Each pivot of a grapple's body needs a seat for a hardened bush, 46.05 mm outside and 40 mm long, in which the shell's 40 mm pin turns. The seat is carried by a 12 mm steel body plate with an eye of 45 mm radius round the pivot. Measured from the grapple's middle plane, the body plate lies from 115 to 127 mm, a lever of the shell ends at 100 mm and a hinge lug begins at 142 mm; both swing past. The worst load is 85 kN across the pin. The two bores of each pin must line up after the body is complete. Production needs 1,200 a year.

The bush is more than three times as long as the plate is thick, so the plate alone can't support it. A turned ring of S355 can, and it welds readily to the body plate.

It is 40 mm long, the same as the bush, and sits centrally on the plate, from 101 to 141 mm. That leaves 1 mm to the lever and 1 mm to the lug.

The outside is 65 mm. Its wall of 9.5 mm backs the pressed-in bush, and the plate's eye still keeps about 12 mm of steel round it. Against the 12 mm plate, 85 kN over 65 × 12 mm is 109 MPa.

Welding moves the seats, so the 46 mm bore is finished in line with its partner once the body is welded. Both ends of the bore have a 0.8 mm lead-in for pressing the bush.

CAD program (CadQuery, mm):

```python
"""Pivot boss. z runs along the pin from the ring's end at 101 mm from the grapple's middle plane; both ends are alike.

The bore is drawn as finished in the welded body; the ring is welded in with a smaller, rough bore.
"""

import cadquery as cq

LEAD = 0.8  # lead-in chamfer at both ends of the bore
BUSH_D = 46
BUSH_LONG = 40
BOSS_D = 65
EDGE = 1

boss = (
    cq.Workplane("XY")
    .circle(BOSS_D / 2)
    .extrude(BUSH_LONG)
    .edges("%CIRCLE")
    .chamfer(EDGE)
    .faces(">Z")
    .workplane()
    .hole(BUSH_D)
    .edges("%CIRCLE")
    .edges(cq.selectors.RadiusNthSelector(0))
    .chamfer(LEAD)
)

result = boss
```
